This is the inner cup of a forearm prosthesis. It holds the limb and carries the outer socket. Measure from the condyles toward the hand.

- Limb: 75 mm across the condyles, 66 mm across 28 mm above them, 61 mm across at 65 mm, ending at 120 mm. Each wearer's differs.
- Socket: its round mouth lies at 36 mm, 92 mm across inside, with a 2 mm wall; in front the rim slopes forward at 45°. Four 3.7 mm holes, 90° apart: rear pair at 44 mm, front pair at 64 mm. Each passes up to 165 N.
- Two electrodes, 27 × 18 × 9.5 mm, at 65 mm on the condyle sides, with ear holes 35 mm apart and a 1.5 mm O-ring round each.
- A battery holder stands at 128 mm on two screws, 12 mm apart and 4 mm off the axis toward one electrode.

The elbow must bend to 100°. Sweat stays inside. We need 300 a year.

Every limb differs, so a mould would serve one wearer. I print the liner in PA12; loose powder pours out of its mouth. The wall is 2 mm.

The cup has to pass the 75 mm condyles and then close to 66 mm above them. Slits part two wings from the tongue under the elbow, so the wings can spring. The front edge stops 48 mm ahead of the condyles to leave the bent elbow free, and the trimmed edges are rounded by 0.7 mm.

A 1.6 mm flange with a lip inside it closes the socket's mouth. The lip alone would be a thin seat for 165 N a screw, so each screw gets an 8 mm boss that stands on the cup, in a 3 mm rib that follows the socket's bore. The pilot holes are blind and never reach the skin.

A raised wall round each electrode window seats the O-ring. The closed nose ends flat for the battery holder.

The model, in CadQuery:

```python
"""Liner. A supracondylar cup: its two wings spring over the condyles. A flange and a lip close the socket's end; the front edge lets the elbow bend past 100 degrees.

z = 0 lies at the wrist and z runs toward the hand, so the condyles are at z = -268; the front is toward -y."""

import math
import cadquery as cq

ARM_LENGTH = 304  # to the tips of the liner's wings
SEAM_GAP = 0.2
COLLAR_LENGTH = 19
SOCKET_LENGTH = 232
SOCKET_LINE = ((-19, 22.6), (-32, 22.3), (-54, 23), (-73, 24.4), (-99, 27), (-127, 30), (-172, 36.6), (-205, 44.6), (-SOCKET_LENGTH, 48))
SOCKET_WALL = 2
RIM_KNEE, RIM_SLOPE, RIM_ROUND = -14, 45, 20  # from this y on, the rim runs forward, away from the bent upper arm
PILOT_D = 1.7
LINER_LINE = ((-156, 16), (-169, 23.4), (-185, 27.3), (-203, 30.4), (-222, 33.7), (-246, 36.8), (-268, 37.5), (-282, 35.7), (-296, 33), (-ARM_LENGTH - 1, 34.6))
LINER_NOSE, LINER_WALL, EDGE_ROUND = -140, 2, 0.7
SLIT_END = -238  # slits part the wings from the tongue under the point of the elbow
TRIM = ((50, SLIT_END), (28, SLIT_END, 4), (12, 0.1 - ARM_LENGTH, 11), (-12, 0.1 - ARM_LENGTH, 11), (-17, -236, 40), (-33, -220, 6), (-50, -220))  # y, z: round the wings to the front edge
ELBOW_TONGUE = (13, -274, 11)  # half width, end, corner radius
RIM_FLANGE, RIM_LIP, RIM_PLAY = 1.6, 8.5, 0.3
RIM_SCREW_ANGLES, RIM_SCREW_Z = (45, 135, 225, 315), (-224, -204)  # the screws at the back and at the front
RIM_SEAT_DEPTH = 0.3
RIM_PILOT_D = 2.8
RIM_PILOT_DEPTH = 10.2
RIM_BOSS_D, RIM_RIB_T, RIM_RIB_END = 8, 3, -178  # each boss stands on the cup, in a rib that steadies the socket
ELECTRODE_SIZE, ELECTRODE_R, ELECTRODE_AT, ELECTRODE_LEAN = (27, 18, 9.5), 4, (29.1, -203), 10
ELECTRODE_EAR, ELECTRODE_EAR_Z, ELECTRODE_PILOT = 17.5, 7.6, 4.3  # for 2.2 x 5 screws
SEAL_GAP = 1.15
SEAL_ROOM = 2.1
SEAL_WALL = 1.8
BATTERY_X = 7.7
CRADLE_FOOT = 2
CRADLE_SCREWS = ((-3.7, -6), (-3.7, 6))


def sin(a):
    return math.sin(math.radians(a))


def cos(a):
    return math.cos(math.radians(a))


def turned(angle):
    return cq.Location((0, 0, 0), (0, 0, 1), angle)


def bent(angle):
    return cq.Location((0, 0, 0), (0, 1, 0), -angle)


ELECTRODES = [turned(a) * cq.Location((ELECTRODE_AT[0], 0, ELECTRODE_AT[1])) * bent(ELECTRODE_LEAN - 90) for a in (0, 180)]


def prism(plane, start, end, *corners):
    """A polygon of corners (x, y) or (x, y, radius), laid on a plane and drawn out along its normal."""
    rounds = []
    for a, b, c in zip(corners[-1:] + corners[:-1], corners, corners[1:] + corners[:1]):
        here, radius = cq.Vector(*b[:2]), b[2] if len(b) > 2 else 0
        back, on = (cq.Vector(*a[:2]) - here).normalized(), (cq.Vector(*c[:2]) - here).normalized()
        reach = radius * (1 + back.dot(on)) / back.cross(on).Length
        rounds.append((here + back * reach, here + on * reach, radius))
    first = rounds[0][1]
    sketch = cq.Workplane(plane).workplane(offset=start).moveTo(first.x, first.y)
    for arrival, departure, radius in rounds[1:] + rounds[:1]:
        sketch = sketch.lineTo(arrival.x, arrival.y)
        if radius:
            sketch = sketch.tangentArcPoint((departure.x, departure.y), relative=False)
    return sketch.close().extrude(end - start)


def pegs(places, radius, depth):
    """Cylinders that hang from the given places."""
    feet = [place * cq.Location((0, 0, -depth)) for place in places]
    return cq.Workplane("XY").pushPoints(feet).cylinder(depth, radius, centered=(True, True, False))


def between(rows, z):
    """The row at z, on curves that pass through the given rows and never overshoot them."""
    rates = [[(v - u) / (b[0] - a[0]) for u, v in zip(a, b)] for a, b in zip(rows, rows[1:])]
    slopes = [rates[0], *([2 * p * q / (p + q) if p * q > 0 else 0 for p, q in zip(a, b)] for a, b in zip(rates, rates[1:])), rates[-1]]
    k = min(max(sum(r[0] <= z for r in rows) - 1, 0), len(rows) - 2)
    h = rows[k + 1][0] - rows[k][0]
    t = (z - rows[k][0]) / h
    return [(1 + 2 * t) * (1 - t) ** 2 * a + t * (1 - t) ** 2 * h * p + t * t * (3 - 2 * t) * b + t * t * (t - 1) * h * q
            for a, b, p, q in zip(rows[k], rows[k + 1], slopes[k], slopes[k + 1])]


def socket_r(z):
    return between(SOCKET_LINE[::-1], z)[1]


def on_socket(angle, z):
    """A place on the socket's skin, with its +z square to the skin."""
    return turned(angle) * cq.Location((socket_r(z), 0, z)) * bent(math.degrees(math.atan(socket_r(z - 0.5) - socket_r(z + 0.5))) - 90)


RIM_SCREWS = [on_socket(a, RIM_SCREW_Z[a > 180]) * cq.Location((0, 0, -RIM_SEAT_DEPTH)) for a in RIM_SCREW_ANGLES]


def ahead_of_rim(inset=0.0):
    """All that lies this far or more on the hand's side of the socket's rim."""
    radius, end = RIM_ROUND - inset, inset - SOCKET_LENGTH
    knee = RIM_KNEE + inset * math.tan(math.radians(RIM_SLOPE / 2))
    return prism("YZ", -60, 60, (knee, end, radius), (60, end), (60, 0), (knee - 60 * cos(RIM_SLOPE), 0), (knee - 60 * cos(RIM_SLOPE), end + 60 * sin(RIM_SLOPE)))


def socket_mouth(wall):
    """The socket's wide end less a wall, run on past its rim."""
    end = -SOCKET_LENGTH - 3
    return (
        cq.Workplane("YZ")
        .spline([*((r - wall, z) for z, r in SOCKET_LINE), (SOCKET_LINE[-1][1] - wall, end)])
        .lineTo(0, end)
        .lineTo(0, -COLLAR_LENGTH)
        .close()
        .revolve(360, (0, 0, 0), (0, 1, 0))
    )


def electrode_blocks(grown, start, end):
    """Both electrodes' plans, grown all round and drawn out from start to end."""
    x, y = (size + 2 * grown for size in ELECTRODE_SIZE[:2])
    block = (
        cq.Workplane("XY", origin=(0, 0, start))
        .box(x, y, end - start, centered=(True, True, False))
        .edges("|Z")
        .fillet(ELECTRODE_R + grown)
    )
    return cq.Workplane("XY").newObject([block.val().moved(place) for place in ELECTRODES])


ears = [place * cq.Location((x, 0, ELECTRODE_EAR_Z)) for place in ELECTRODES for x in (-ELECTRODE_EAR, ELECTRODE_EAR)]

wall = cq.Edge.makeSpline([cq.Vector(r, 0, z) for z, r in LINER_LINE])
tip = cq.Vector(4, 0, LINER_NOSE - 7)
dome = cq.Edge.makeTangentArc(wall.startPoint(), -wall.tangentAt(0), tip)
core = cq.Wire.makePolygon([wall.endPoint(), cq.Vector(0, 0, LINER_LINE[-1][0]), cq.Vector(0, 0, LINER_NOSE - 7), tip])
room = (
    cq.Workplane("XZ")
    .newObject([cq.Wire.assembleEdges([wall, *core.Edges(), dome])])
    .toPending()
    .revolve(360, (0, 0, 0), (0, 1, 0))
)

half, end, corner = ELBOW_TONGUE
trim = prism("YZ", -50, 50, (-50, 0), *TRIM[::-1], (50, 0)).union(
    prism("XZ", -50, -32, (-20, 0), (-20, SLIT_END), (-half, SLIT_END, 3), (-half, end, corner), (half, end, corner), (half, SLIT_END, 3), (20, SLIT_END), (20, 0))
)

inside = socket_mouth(SOCKET_WALL + RIM_PLAY)
rib_pair = cq.Workplane("XY", origin=(0, 0, -SOCKET_LENGTH - RIM_FLANGE)).box(
    2 * SOCKET_LINE[-1][1], RIM_RIB_T, RIM_RIB_END + SOCKET_LENGTH + RIM_FLANGE, centered=(True, True, False)
)
ribs = (
    rib_pair.rotate((0, 0, 0), (0, 0, 1), RIM_SCREW_ANGLES[0])
    .union(rib_pair.rotate((0, 0, 0), (0, 0, 1), RIM_SCREW_ANGLES[1]))
    .union(pegs(RIM_SCREWS, RIM_BOSS_D / 2, 2 * RIM_PILOT_DEPTH))
)

# lip, ribs and bosses follow the socket's bore
lip = (
    inside.intersect(ahead_of_rim(-RIM_FLANGE / 2))
    .cut(socket_mouth(SOCKET_WALL + RIM_PLAY + RIM_FLANGE).cut(ribs))
    .cut(ahead_of_rim(RIM_LIP).cut(ribs))
)

rim = (
    socket_mouth(0)
    .intersect(ahead_of_rim(-SEAM_GAP - RIM_FLANGE))
    .faces()
    .filter(lambda face: face.geomType() == "REVOLUTION")
    .edges()
    .filter(lambda edge: edge.Center().z < ELECTRODE_AT[1])
    .fillet(1)
    .cut(ahead_of_rim(-SEAM_GAP))
    .union(lip)
    .cut(room)
)

liner = (
    cq.Workplane("XZ")
    .spline([(11, LINER_NOSE - 6), *((r + LINER_WALL * math.hypot(1, r - between(LINER_LINE[::-1], z + 1)[1]), z) for z, r in LINER_LINE)])
    .lineTo(0, LINER_LINE[-1][0])
    .lineTo(0, LINER_NOSE)
    .lineTo(11, LINER_NOSE)
    .close()
    .revolve(360, (0, 0, 0), (0, 1, 0))
    .union(electrode_blocks(SEAL_GAP + SEAL_WALL, -4, ELECTRODE_EAR_Z))
    .union(pegs(ears, 2.7, ELECTRODE_EAR_Z))
    .cut(room)
    .intersect(trim)
)

trim_skin = trim.shells().val()
cut = liner.faces().filter(lambda face: face.geomType() != "REVOLUTION" and trim_skin.distance(face.Vertices()[0]) < 0.01)
cut_edges = [edge for face in cut.vals() for edge in face.Edges()]
liner = liner.newObject([edge for edge in cut_edges if sum(edge.isSame(other) for other in cut_edges) == 1]).fillet(EDGE_ROUND)

cradle_screws = [cq.Location((BATTERY_X + x, y, LINER_NOSE + CRADLE_FOOT)) for x, y in CRADLE_SCREWS]
liner = (
    liner.union(rim)
    .cut(electrode_blocks(0.2, -5, 10))
    .cut(electrode_blocks(SEAL_GAP, ELECTRODE_EAR_Z - SEAL_ROOM, 10))
    .cut(pegs(ears, PILOT_D / 2, ELECTRODE_PILOT))
    .cut(pegs(RIM_SCREWS, RIM_PILOT_D / 2, RIM_PILOT_DEPTH))
    .cut(pegs(cradle_screws, PILOT_D / 2, 7))
)

result = liner
```
